In a 480 V power cabinet, a level bus joins the line inductor, the output contactor and the inverter's fuse. There is one bar for each phase, and the three lie 90 mm apart, one above another.

All joints are M12. Along the bar, from the first inductor tap:

- inductor taps at 0 (L1), 230 (L2) and 460 mm (L3)
- contactor taps at 685 (L1), 795 (L2) and 905 mm (L3)
- fuse tag, 36 mm wide, at 1,105 mm on every phase

At each tap that its phase uses, the bar rests on an insulator 76 mm high. Spacers 40 mm across stand on its front at the inductor and contactor taps. The fuse's body begins 28 mm beyond its tag's hole.

Full load is 903 A, and a fault brings 80 kA peak. Air is at 0 to 40 °C. Yearly need: 300.

I use one bar for all three phases. It has all seven holes, and each phase bolts up at its own three, so one jig and one stock item serve 300 bars a year. Any length before a phase's first tap carries no current, but it is as live as the rest of the bar.

The bar is 60 x 10 mm copper, sawn to 1,145 mm, drilled and tinned. At a 13.5 mm hole 465 mm² remain, so 903 A makes 1.9 A/mm².

In a fault, neighbouring phases push each other with 2 x 10⁻⁷ x 80,000² / 0.09 = 14 kN per metre. The bars lie with their broad faces on the insulators, so this force bends them across their 60 mm width. Turned the other way, the same section would see six times the stress. The gap between phases is 30 mm.

Each end runs 20 mm past its hole, which seats the joint and stays 8 mm clear of the fuse's body.

The model, in CadQuery:

```python
"""Node bus bar. x runs from the cabinet's middle, so the first inductor tap lies at x = -613; the back, on the insulators, is z = 0."""

import cadquery as cq

WIDTH_A = 1626
MID_A = WIDTH_A / 2
CLEAR = {4: 4.5, 5: 5.5, 6: 6.6, 8: 9, 10: 11, 12: 13.5, 16: 17.5, 24: 26}  # ISO 273 medium holes
BAR_W = 60
BAR_T = 10
BAR_END = 20
POLE_PITCH = 110
OUTPUT_Y, BYPASS_Y = 995, 1360
FUSE_HOLES = 110
LIMB_PITCH = 230
LINE_Y = 470
LEAD_SIDE = 40


def poles(middle, pitch=POLE_PITCH):
    return [middle - pitch, middle, middle + pitch]


NODE_TAPS = poles(LINE_Y - LEAD_SIDE, LIMB_PITCH)
FUSE_Y = (BYPASS_Y - FUSE_HOLES / 2, BYPASS_Y + FUSE_HOLES / 2)

large = [y - MID_A for y in (*NODE_TAPS, *poles(OUTPUT_Y), FUSE_Y[0])]

ends = (min(large) - BAR_END, max(large) + BAR_END)
bar = (
    cq.Workplane("XY", origin=(ends[0], 0, 0))
    .box(ends[1] - ends[0], BAR_W, BAR_T, centered=(False, True, False))
    .faces(">Z")
    .workplane(origin=(0, 0, 0))
    .pushPoints([(x, 0) for x in large])
    .hole(CLEAR[12])
)

result = bar
```
